If control is lost, this part stops a robot's turret at the end of its swing. It hangs from a blind 25 mm bore, 42 mm deep, in the turret's cast aluminium underside, 103 mm from the turning axis. Measured down from that underside, the fixed block that it meets has its top at 28 mm, and the track beside it has its floor at 48 mm. A bought urethane sleeve, 20 mm outside, 24 mm long and made for a 16 mm core, softens the contact. The drive can press with 430 Nm, or 4.2 kN here; a full-speed overrun brings an estimated 130 J, after which the part may be scrap but the bore must not be. 400 a year, plus spares.

Absorbing 130 J once without harming the casting means bending, not breaking, so I choose ductile S355, turned from bar and blackened.

The free part is 16 mm thick and reaches 45 mm down, 3 mm short of the track's floor. With 4.2 kN at the block's top edge, 24.8 mm below the thin section's root, the stress is 4,200 × 24.8 / 402 = 259 MPa. If the sleeve spreads the force to mid-contact it reaches 343 MPa, just under the 345 MPa yield point of bar this thick. The radius at the root adds some 40% at the surface, so a slight set is possible.

In an overrun the pin folds at about 236 Nm. 130 J then take some 32°, less as the steel hardens. This is to be tested.

The shank is 25 mm thick and pressed in with 0.03 mm. It tapers from 2.5 mm inside the bore's mouth to 3.2 mm below it, where the 16 mm part starts, so the fold happens outside the bore. An M6 thread in the free end is meant for a puller, but can't draw the pin: at 38 MPa on 2,750 mm² and a friction of 0.15 that takes some 16 kN, where an M6 screw of class 8.8 bears 11.6 kN, and after a fold the thread points askew. So a spent pin is sawn off flush with the turret's underside, and its shank is drilled and tapped M12 for the puller.

The taper runs into the 16 mm part with a radius of 3 mm. The pin folds just there, and a sharp inner corner would at least double the stress and could start a crack.

The bore is blind, and a plain shank would leave the air no way out: with 1 mm to go it would stand at nearly 40 bar. So the shank has a flat, 0.5 mm deep, along its whole length. The pin is pressed in with the flat facing away from the turning axis, since the load comes from the sides.

The model, in FreeCAD:

```python
"""J1 stop pin, the way up that it hangs. z = 0 is its upper end, at the bore's floor; the turret's underside is at z = -42."""

import math
import FreeCAD as App
import Part
from FreeCAD import Vector

STOP_PIN_D = 16
STOP_PIN_SHANK = 25
STOP_PIN_SEAT = 42
STOP_PIN_OUT = 45
STOP_PIN_PRESS = 0.03
STOP_PIN_ROOT_R, STOP_PIN_FLAT = 3, 0.5  # the radius where the pin folds, and the flat that lets the air out of the bore


def turned(*points):
    """A solid of revolution about Z from its section (radius, z)."""
    wire = Part.makePolygon([Vector(r, 0, z) for r, z in [*points, points[0]]])
    return Part.Face(wire).revolve(Vector(0, 0, 0), Vector(0, 0, 1), 360)


SHANK_R, STOP_PIN_L = (STOP_PIN_SHANK + STOP_PIN_PRESS) / 2, STOP_PIN_SEAT + STOP_PIN_OUT
STOP_PIN_SECTION = [  # the thick shank spares the turret's bore when the pin folds below it
    (0, -STOP_PIN_L), (STOP_PIN_D / 2 - 1, -STOP_PIN_L), (STOP_PIN_D / 2, 1 - STOP_PIN_L),
    (STOP_PIN_D / 2, -STOP_PIN_SEAT - 2), (SHANK_R, 2.5 - STOP_PIN_SEAT),
    (SHANK_R, -1), (SHANK_R - 1, 0), (0, 0)]

piece = turned(*STOP_PIN_SECTION)

# the taper runs into the thin part with a radius
root = [e for e in piece.Edges if abs(e.CenterOfMass.z + STOP_PIN_SEAT + 2) < 0.01]
piece = piece.makeFillet(STOP_PIN_ROOT_R, root)

# the flat faces away from the turning axis, off the sides that bear the load
flat = Part.makeBox(
    1, STOP_PIN_SHANK, STOP_PIN_SEAT,
    Vector(STOP_PIN_FLAT - SHANK_R - 1, -STOP_PIN_SHANK / 2, -STOP_PIN_SEAT))
piece = piece.cut(flat)

# thread for a puller: M6, 9 deep, with the drill going 2.5 deeper ahead of the tap
d, pitch, depth = 6, 1, 9
drilled = depth + 2 * pitch + 0.5
pilot = (d - pitch) / 2
point = pilot * math.tan(math.radians(20))
thread = turned(
    (0, 0), (d / 2, 0), (d / 2, depth), (pilot, depth), (pilot, drilled), (0, drilled + point))
piece = piece.cut(thread.translated(Vector(0, 0, -STOP_PIN_L)))

result = piece
Part.show(result)
```
